Screwed into the lid over a press brake's depth-stop screw, this plug takes out the screw's end play and holds it down when oil lifts it with 134 kN. Taking the top of the roller thrust bearing as zero, the bearing's fixed race is 68 mm across, 5 thick and bored 42; the lid has a 77 mm pilot bore below 4 mm and an M80x2 thread from 8 to 40 mm, where its top face carries a 15 mm high lock nut; and the stop screw's 40 mm journal reaches 25 mm up and turns in a bronze bush of 44 mm outside diameter and 30 mm length. A fitter sets the plug to 2.5 kN with a face spanner from above, and again as a washer below wears; the yearly need is 600.

The plug has to carry 134 kN and still be set finely by hand, which a fine thread does: M80x2 moves 2 mm a turn. It is turned from C45 bar, with pilot, thread, bearing face and bush seat cut in one chucking, so that the race lies square to the screw.

- The face on the race is a ring from 44 to 68 mm: 134 000 / 2111 = 63 N/mm².
- A 4 mm skirt round that face centres the race with 0.1 mm of play.
- The pilot has 0.04 mm of play in the lid, so the bush is centred by a plain fit and not by the thread.
- The bore is 0.04 mm under the bush's 44 mm, a press fit.
- At 56 mm above the bearing the plug stands 16 mm out of the lid, enough for the 15 mm lock nut.
- Two 6 mm holes on a 60 mm circle take the face spanner and stay open inside the nut.

The model, in CadQuery:

```python
"""Thrust plug. Screwed down in the lid to 2.5 kN and locked, it takes out the stop screw's end play, and later the thrust washer's wear."""

import cadquery as cq

TIGHT = 0.02
SLIDING = 0.04
STOP_BEARING_D = 68
PLUG_THREAD = 80
PLUG_H = 56
PLUG_PILOT = 77
PLUG_PILOT_H = 8
PLUG_SKIRT = 4
PLUG_PIN_D = 6
PLUG_PIN_CIRCLE = 60


def drill_point(d):
    """The cone that a twist drill leaves under a blind hole."""
    return (
        cq.Workplane("XZ")
        .polyline([(0, -0.3 * d), (d / 2, 0), (0, 0)])
        .close()
        .revolve(360, (0, 0, 0), (0, 1, 0))
    )


r, pilot, race, seat = PLUG_THREAD / 2, (PLUG_PILOT - SLIDING) / 2, STOP_BEARING_D / 2 + 0.05, 22 - TIGHT
pins, floor = [(0, PLUG_PIN_CIRCLE / 2), (0, -PLUG_PIN_CIRCLE / 2)], PLUG_H - 8

plug = (
    cq.Workplane("XZ")
    .polyline([
        (seat, 0), (race, 0), (race, -PLUG_SKIRT), (pilot - 1, -PLUG_SKIRT), (pilot, 1 - PLUG_SKIRT),
        (pilot, PLUG_PILOT_H), (r, PLUG_PILOT_H + 1.5), (r, PLUG_H - 1.5), (r - 1.5, PLUG_H),
        (seat + 1, PLUG_H), (seat, PLUG_H - 1),
    ])
    .close()
    .revolve(360, (0, 0, 0), (0, 1, 0))
)

pin_holes = (
    cq.Workplane("XY", origin=(0, 0, floor))
    .pushPoints(pins)
    .circle(PLUG_PIN_D / 2)
    .extrude(PLUG_H - floor)
)
plug = plug.cut(pin_holes)
for x, y in pins:
    plug = plug.cut(drill_point(PLUG_PIN_D).translate((x, y, floor)))

result = plug
```
